- A firm place for a 100 g action camera on top of a foam airplane canopy.
- Datum: foot of the step where the canopy rises behind the part, on the centreline.
- Ahead of the step there are 80 mm of length to use. The canopy's top is rounded across and falls away toward the nose. Under the part its foam is moulded to a flat seat, which slopes down 10° toward the nose and reaches to within 1 mm of the part's edge. The part is glued to it.
- The camera is held by a strap 15 mm wide, which passes under the part in a groove 2.5 mm deep. The groove's floor runs from 24 to 41 mm ahead of the datum.
- Load: 4 N downward in a 4 g pull-out. The strap's pull comes on top.
- Outdoors, on grass; the strap is changed often.
- One per airplane, 3,000 a year.

A strap drawn tight around bare foam cuts into it, and the camera then shifts. A plywood plate takes the strap's edges and gives the camera a flat seat. At 2 mm it is stiff enough for 4 N spread over the foam beneath, and as a flat outline it is laser-cut without a tool.

The plate is 37 mm wide and 73 mm long. Over the groove each edge has a notch 17 mm long and 2 mm deep. A 15 mm strap lies in it with 1 mm to spare each way and can't creep forward or back.

The sides run straight for the first 38 mm and then draw in to a tip of 9 mm radius. Square front corners would stand off the rounded canopy and catch the grass.

CAD program (CadQuery, mm):

```python
"""Camera deck."""

import math
import cadquery as cq

PLY = 2.0
DECK_W = 37
DECK_STRAIGHT = 38
DECK_LENGTH = 73
DECK_TIP_R = 9
STRAP_GROOVE = (-41, -24)
STRAP_NOTCH = 2


def sin(degrees):
    return math.sin(math.radians(degrees))


def cos(degrees):
    return math.cos(math.radians(degrees))


def on_tip(angle):
    return (DECK_TIP_R * cos(angle), -DECK_LENGTH + DECK_TIP_R - DECK_TIP_R * sin(angle))


half = DECK_W / 2
shoulder = on_tip(25)

deck = (
    cq.Workplane("XY")
    .moveTo(0, -0.2)
    .lineTo(half, -0.2)
    .lineTo(half, -DECK_STRAIGHT)
    .tangentArcPoint(shoulder, relative=False)
    .threePointArc(on_tip((25 + 90) / 2), (0, -DECK_LENGTH))
    .mirrorY()
    .extrude(PLY)
)

# notches for the camera's strap
notches = (
    cq.Workplane("XY", origin=(0, sum(STRAP_GROOVE) / 2, 0))
    .rarray(DECK_W, 1, 2, 1)
    .rect(2 * STRAP_NOTCH, STRAP_GROOVE[1] - STRAP_GROOVE[0])
    .extrude(PLY)
)

result = deck.cut(notches)
```
